A blade motor stands face down on the floor of a mower's tub, above wet clippings. Water that gets past the screws or round the shaft must not reach the electronics beside the motor.

Measured from the shaft's axis:

- Motor face: 63 mm diameter, with a 25 mm pilot in the middle.
- Four M4 screws on a 44 mm circle come up through the floor.
- Round each screw a pad, 8 mm in diameter, carries the motor 1.0 mm above the floor. The pads must keep touching the motor, so that it stands square.
- Fill the rest of that 1.0 mm gap with a seal.
- The four screws supply the closing force.
- Mild heat from the motor; 16,000 a year.

The pads set the gap, so the seal has only to fill it and must be soft enough not to lift the motor. Closed-cell foam does this and does not soak up water.

I take 1.5 mm sheet, squeezed by a third to the 1.0 mm gap. The area is about 2,360 mm², so at an estimated 0.1 MPa the screws spend some 240 N on it, little for four M4 screws.

The outline follows the motor's 63 mm face. The 26 mm centre hole clears the pilot by 0.5 mm all round. Four 8.5 mm holes let the pads through with 0.25 mm to spare, and leave about 5 mm of foam on both sides of each, so every screw is sealed separately. A flat shape like this is cut from sheet with a steel-rule die.

The part in build123d (millimetres):

```python
"""Motor gasket. Closed-cell foam: some 240 N squeeze it by a third, and the motor then stands on the tub's four pads."""

import math
from build123d import *

GASKET_T = 1.5
SEAT_PAD_D = 8
CUT_MOTOR_D = 63
CUT_PCD = 44
CUT_PILOT_D = 25


def polar(radius, angle, x=0.0):
    return x + radius * math.cos(math.radians(angle)), radius * math.sin(math.radians(angle))


def bolt_circle(d):
    return [polar(d / 2, 45 + 90 * k) for k in range(4)]


with BuildPart() as gasket:
    with BuildSketch():
        Circle(CUT_MOTOR_D / 2)
        Circle(CUT_PILOT_D / 2 + 0.5, mode=Mode.SUBTRACT)
        with Locations(*bolt_circle(CUT_PCD)):
            Circle(SEAT_PAD_D / 2 + 0.25, mode=Mode.SUBTRACT)
    extrude(amount=GASKET_T)

result = gasket.part
```
